On each side of a tracked pool robot there is a gap between the two wheels, inside the track. This cover closes it against fingers and leaves.

Take the midpoint between the wheel axes as centre; depths are from the machine's centre plane. The axes lie 96 mm to either side. The turning wheels are 74.75 mm in radius out to depth 175.5, then 71.2 mm out to 186. The track runs above and below; its teeth come to 72.5 mm from the centre line, up to depth 172.6.

The hull wall lies behind, outer face at 132.5, inner face at about 129.7. It has two windows, 17.6 mm wide, which span 11.4 to 14.05 mm above and below the centre.

There is no working load: laid on its side, the machine rests on its wheels, so stay inside depth 186. The cover must go on from outside and come off for repair. Sun and chlorinated water. 40,000 a year.

The wheels dictate a waisted outline. Arcs of 76 mm radius about the wheel axes leave 1.25 mm to the rims; the plate is 139 mm high, 130 mm wide at the ends and 40 mm at the waist. It starts at depth 173, just outside the track's teeth, and its face at 185.5 stays behind the wheels.

It is an ASA shell with 2.5 mm walls. The middle of the face is barrelled between two raised crescents.

The hull wall is 40 mm behind the plate, so two long legs reach to it. Each has a 0.7 mm barb that snaps behind the wall and a shoulder that stops on its outer face, so a push on the plate goes into the hull. The leg must spring about 0.65 mm to pass its window, which leaves 0.9 mm below it for that. Two ribs stiffen each leg outside the wall. With the wheels off, pressing both legs toward the centre frees it.

CAD program (CadQuery, mm):

```python
"""Side plate."""

import math
import cadquery as cq

WALL = 2.5
AXLE_Y = 96
FLANGE_X = 173
PLATE_HALF_HEIGHT, PLATE_ARC_R, PLATE_FACE_X, PLATE_LEG_Z = 69.5, 76, 185.5, 13
SIDE_INNER = 129
SIDE_X = 132.5


def tan(degrees):
    return math.tan(math.radians(degrees))


def pad(at, length, width, depth, draft):
    """A drafted block that narrows from its root upwards."""
    lean = depth * tan(draft)
    return (
        cq.Workplane("XY", origin=at)
        .rect(length, width)
        .workplane(offset=depth)
        .rect(length - 2 * lean, width - 2 * lean)
        .loft(ruled=True)
    )


def block(x0, x1, y0, y1, z0, z1):
    return cq.Workplane("XY", origin=(x0, y0, z0)).box(x1 - x0, y1 - y0, z1 - z0, centered=False)


def plate_body(w):
    """The waisted plate between the wheels: two raised crescents and a barrelled field."""
    def waist(z, half_height, centre, r):
        x = centre - math.sqrt(r * r - half_height ** 2)
        return (
            cq.Workplane("XY", origin=(0, 0, z))
            .moveTo(x, -half_height)
            .threePointArc((centre - r, 0), (x, half_height))
            .lineTo(-x, half_height)
            .threePointArc((r - centre, 0), (-x, -half_height))
            .close()
            .val()
        )

    low, top = FLANGE_X, PLATE_FACE_X - w
    barrel = cq.Workplane("YZ", origin=(-100, 0, PLATE_FACE_X - 0.4 - 480)).circle(480 - w).extrude(200)
    field = cq.Workplane(obj=cq.Solid.makeLoft([
        waist(PLATE_FACE_X - 8 - w, 76, 114, 108 - w / 2),
        waist(PLATE_FACE_X + 1 - w, 76, 114, 99.5 - w / 2),
    ], True)).cut(barrel)
    return cq.Workplane(obj=cq.Solid.makeLoft([
        waist(low, PLATE_HALF_HEIGHT - w, AXLE_Y, PLATE_ARC_R + w),
        waist(top, PLATE_HALF_HEIGHT - w - 0.25, AXLE_Y, PLATE_ARC_R + w + 0.25),
    ], True)).cut(field)


def plate_notch():
    """Where the chassis wall sits behind a clip's barb."""
    return block(-12, 12, PLATE_LEG_Z + 1, PLATE_LEG_Z + 80, SIDE_INNER + 0.3, SIDE_X)


plate = plate_body(0).cut(plate_body(WALL))

# two ribbed clips reach through the chassis wall
tip, root = SIDE_INNER - 3.5, PLATE_FACE_X - 1.8
rows = [(tip, 8.4, -0.6, 0.6), (SIDE_INNER - 0.3, 8.5, -0.7, 1.7), (root, 9.1, -1.3, 2.3)]
sections = [
    cq.Workplane("XY", origin=(0, 0, z))
    .polyline([(-h, PLATE_LEG_Z + a), (h, PLATE_LEG_Z + a), (h, PLATE_LEG_Z + b), (-h, PLATE_LEG_Z + b)])
    .close()
    .val()
    for z, h, a, b in rows
]
leg = cq.Workplane(obj=cq.Solid.makeLoft(sections, True))
for x in (-5.5, 5.5):
    leg = leg.union(pad((x, PLATE_LEG_Z - 2.6, SIDE_X), 1.2, 5, root - SIDE_X, -0.55))
leg = leg.cut(plate_notch())

result = plate.union(leg).union(leg.rotate((0, 0, 0), (0, 0, 1), 180))
```
